A telescopic column has one square tube running inside another. Ball bearings used as rollers run along both sides of a rail on each face of the inner tube. Design the part that holds one roller to the outer tube.

- Roller: bearing 6203, 17 mm bore, 40 mm outside, 12 mm wide.
- Outer tube: aluminium wall 10 mm thick, which may be bored. Roller axis 27 mm from the rail's centre line.
- The facing tube surfaces are 18 mm apart; keep at least 1 mm off the inner tube.
- Nothing may stand proud of the outer tube's outside.
- Radial load on the roller: 2,450 N.
- Each roller must be adjustable onto its rail by up to 0.5 mm either way, from inside the gap.
- 640 a year.

The 18 mm gap leaves little beyond the bearing's own width, so this is a short stud: a 4 mm collar and a 12 mm seat, ending 2 mm off the inner tube. It is turned from C45 bar, with the seat 0.01 mm over the bearing's bore for a light press.

Adjustment comes from a pilot, 11.96 mm across and 4.8 mm long, set 0.5 mm off the roller's axis. Turning the stud in a 12 mm hole shifts the roller. Two flats, 21 mm apart on the 24 mm collar, take a thin spanner.

An M8 thread runs through on the pilot's axis, so a countersunk screw from outside clamps the stud and stays flush. The load acts 10 mm from the wall: 2,450 × 0.010 = 24.5 N·m. About 20 kN of screw tension over 10 mm resists 200 N·m. Bending at the bearing shoulder is 14.7 N·m / 459 mm³ = 32 MPa.

The part in CadQuery (millimetres):

```python
"""Short roller stud."""

import cadquery as cq

MID = 85
MID_WALL = 10
TOP = 57
ROLLER_GAP = 2
STUD_PILOT = 12
STUD_PILOT_L = 4.8
STUD_THROW = 0.5  # each roller's stud is eccentric: a thin spanner turns it until the roller bears on its rail
BEARINGS = {"6001": (12, 28, 8), "6004": (20, 42, 12), "6202": (15, 35, 11), "6203": (17, 40, 12), "7202": (15, 35, 11), "32004": (20, 42, 15), "32005": (25, 47, 15)}
TIGHT, SLIP = 0.01, 0.02  # on the diameter: press seats on shafts, sliding seats


def stud_reach(inner_face, guided):
    """From a tube's inner face to the roller that runs beside the next tube."""
    return inner_face - guided - ROLLER_GAP - BEARINGS["6203"][2]


reach = stud_reach(MID - MID_WALL, TOP)

bore, _, width = BEARINGS["6203"]
collar, flats = 24, 21

seat = (
    cq.Workplane("XY")
    .circle((bore + TIGHT) / 2)
    .extrude(reach + width)
    .faces(">Z")
    .edges()
    .chamfer(0.5)
)
pilot = (
    cq.Workplane("XY", origin=(STUD_THROW, 0, -STUD_PILOT_L))
    .circle(STUD_PILOT / 2 - SLIP)
    .extrude(STUD_PILOT_L)
    .faces("<Z")
    .edges()
    .chamfer(0.3)
)

result = (
    cq.Workplane("XY")
    .circle(collar / 2)
    .extrude(reach)
    .faces(">Z")
    .edges()
    .chamfer(0.3)
    .intersect(cq.Workplane("XY").box(flats, 2 * collar, reach, centered=(True, True, False)))
    .union(seat)
    .union(pilot)
    .faces(">Z")
    .workplane(origin=(STUD_THROW, 0, 0))
    .hole(8)
)
```
